- Leads a 10 kV stem through the earthed steel cover of an oil tank. Tests: 28 kV AC, 75 kV impulse.
- In air: at least 125 mm clearance and 300 mm creepage, in rain.
- Heights count from the cover's top. The cover is 6 thick, with a hole of 74.
- Gasket: 90 outside, 70 inside, squeezed to 4.
- Three claws press down with 5 kN in all, through soft pads at height 24. The pads cover radii 40 to 50. The claws' M10 studs stand at radius 61.5 and end at 54.
- Stem: 12 diameter. Its collar is 26 across and comes in from below, with its top at 170. The top 5 mm has two flats 18 apart, which must not turn.
- A seal of 26 outside and a stop ring of 38 lie on the top face, at 204. Live metal starts at 226.
- Below, in oil, a live nut begins at -74.
- 900 a year.

Rain, oil and 10 kV call for glazed porcelain. The body is turned green. The recess for the collar's flats isn't round, so a slim end mill cuts it through the bore. Then the body is glazed and fired.

Live metal at 226 is 172 mm above the claws' studs, so clearance is met. Creepage decides the shape: a plain barrel of this height would give only some 200 mm. Three sheds of 130 diameter bring the glaze between claws and neck to about 330. Each adds some 50. Their undersides slope down to a drip edge, and the lowest, at 78, leaves 24 above the studs.

The flange is 106 across. Its 3 mm edge and the 4 mm root leave a flat from radius 40 to 50, just what the pads need.

A tail of 70 diameter centres the body in the hole and reaches down to -70, so that porcelain stands between stem and cover.

The bore of 30 lets the collar in. It ends in a recess 19 wide and 5 deep, which holds the flats. Above that, a hole of 14 leaves 34 mm of porcelain to take the collar's pull.

The part in build123d (millimetres):

```python
"""HV porcelain."""

from build123d import *

SEAL_SET = 0.8  # the squeezed gasket's share of its free thickness
HV_CORE_R = 36
HV_SHED_R = 65
HV_SHED_Z = 78
HV_SHED_PITCH = 47
HV_SHEDS = 3
SHED_DROOP = 5  # a shed's heights count from its drip edge
SHED_RIM = 11
SHED_ROOT = 19
TOP_SHED_ROOT = 27
HV_FLANGE_R = 53
HV_FLANGE_TOP = 24
HV_ROOT_R = 4
HV_TAIL_R = 35
HV_TIP_R = 27
HV_TAIL = 70
HV_NECK_R = 23
HV_BORE_R = 15
HV_GASKET_T = 5
HV_TOP = 204
HV_COLLAR_Z = 170
HV_STEM = (12, -112, 278)  # thread, lower end, upper end
COLLAR_KEY = 5  # two flats on the collar key the stem to the porcelain
COLLAR = {12: (26, 18), 20: (42, 30)}  # outside, across the flats


def outline(points, plane=Plane.XY):
    """A closed outline; a third number rounds that corner."""
    with BuildSketch(plane) as sketch:
        with BuildLine():
            Polyline([p[:2] for p in points], close=True)
        make_face()
        for u, v, radius in [p for p in points if len(p) == 3]:
            fillet(sketch.vertices().sort_by_distance((u, v, 0))[0], radius)
    return sketch.sketch


def key_recess(d, floor):
    """The room in a porcelain for the flats of a stem's collar."""
    outside, flats = COLLAR[d]
    with BuildSketch(Plane.XY.offset(floor)) as sketch:
        Circle(outside / 2 + 1)
        Rectangle(flats + 1, outside + 2, mode=Mode.INTERSECT)
    return sketch.sketch


foot, hole_r = HV_GASKET_T * SEAL_SET, HV_STEM[0] / 2 + 1
profile = [(HV_BORE_R, -HV_TAIL), (HV_TIP_R, -HV_TAIL, 4), (HV_TAIL_R, -HV_TAIL / 2, 10), (HV_TAIL_R, foot),
           (HV_FLANGE_R, foot, 3), (HV_FLANGE_R, HV_FLANGE_TOP, 3), (HV_CORE_R, HV_FLANGE_TOP, HV_ROOT_R)]
for i in range(HV_SHEDS):
    z = HV_SHED_Z + i * HV_SHED_PITCH
    root = (HV_CORE_R, z + SHED_ROOT, 6) if i < HV_SHEDS - 1 else (HV_NECK_R, z + TOP_SHED_ROOT, 5)
    profile += [(HV_CORE_R, z + SHED_DROOP, 5), (HV_SHED_R, z, 4), (HV_SHED_R, z + SHED_RIM, 7), root]
profile += [(HV_NECK_R, HV_TOP), (hole_r, HV_TOP), (hole_r, HV_COLLAR_Z - COLLAR_KEY), (HV_BORE_R, HV_COLLAR_Z - COLLAR_KEY)]
with BuildPart() as piece:
    revolve(outline(profile, Plane.XZ), Axis.Z)
    extrude(key_recess(HV_STEM[0], HV_COLLAR_Z), -COLLAR_KEY, mode=Mode.SUBTRACT)

result = piece.part
```
